Grip on smooth, dry card is what this tyre has to provide, for a 131 g robot that drives at 1 m/s and spins on the spot. It fits a plastic rim 26 mm in diameter and 6.2 mm wide, which has a central rib 27.6 mm in diameter and 2 mm wide. The axle runs 16 mm above the floor. On the inboard side, the edge of a circuit board stands 4.2 mm from the wheel's middle plane. The wheel carries up to 18 N when someone presses on the robot, and the tyre must stay on without adhesive yet be replaceable by hand. The yearly need is 10,000.

Silicone is soft enough to grip card and to stretch over the rib by hand. It is compression moulded, parted on the crown, and strips off the ring that forms its inner groove.

The bore is 25.4 mm, so the 26 mm rim stretches it by 2.4 % and holds it without glue. A 27.0 x 2 mm groove takes the rib and stops the tyre from creeping sideways.

The outside is moulded at 32 mm, twice the axle height; stretched over the rim it grows by about 0.5 mm, which lifts the axle by half of that. At 6.5 mm wide the tyre covers the rim and leaves 4.2 - 3.25 = 0.95 mm to the board. The tread is crowned by 0.25 mm between rounded shoulders (its arc would fall 0.5 mm if it ran on to the tyre's sides), so contact stays near the middle and the edges scrub less when the robot spins. Ninety cross grooves, 0.35 mm deep and about 0.4 mm wide, give the tread edges and somewhere for dust to go.

The model, in CadQuery:

```python
"""Tyre."""

import cadquery as cq

WHEEL_D = 32
RIM_D = 26
RIM_W = 6.2
BEAD_D, BEAD_W = 27.6, 2  # rib that keeps the tyre on
TYRE_W, TYRE_SHOULDER, TYRE_CROWN, TYRE_STRETCH = 6.5, 1.2, 0.5, 0.6
GROOVES, GROOVE_ANGLE, GROOVE_DEPTH = 90, 1.5, 0.35


def tyre_section(less=0):
    """Crowned tread between round shoulders; less lowers the tread."""
    r, w, bore = WHEEL_D / 2 - less, TYRE_W / 2, (RIM_D - TYRE_STRETCH) / 2
    return (
        cq.Sketch()
        .segment((r - TYRE_CROWN, w), (bore + 0.6, w))
        .segment((bore, RIM_W / 2 - 0.3))
        .segment((bore, 0.3 - RIM_W / 2))
        .segment((bore + 0.6, -w))
        .segment((r - TYRE_CROWN, -w))
        .arc((r - TYRE_CROWN, -w), (r, 0), (r - TYRE_CROWN, w))
        .assemble()
        .vertices(">X")
        .fillet(TYRE_SHOULDER - less)
    )


groove = (
    cq.Workplane("XZ")
    .center(WHEEL_D / 2, 0)
    .rect(3, TYRE_W - 0.7)
    .revolve(GROOVE_ANGLE, (-WHEEL_D / 2, 0, 0), (-WHEEL_D / 2, 1, 0))
    .cut(
        cq.Workplane("XZ")
        .placeSketch(tyre_section(GROOVE_DEPTH))
        .revolve(360, (0, 0, 0), (0, 1, 0))
    )
)
grooves = (
    cq.Workplane("XY")
    .polarArray(0, 1, 360, GROOVES)
    .eachpoint(lambda loc: groove.val().moved(loc))
)
tyre = (
    cq.Workplane("XZ")
    .placeSketch(tyre_section())
    .revolve(360, (0, 0, 0), (0, 1, 0))
    .cut(cq.Workplane("XY").cylinder(BEAD_W, (BEAD_D - TYRE_STRETCH) / 2))
    .cut(grooves)
)

result = tyre
```
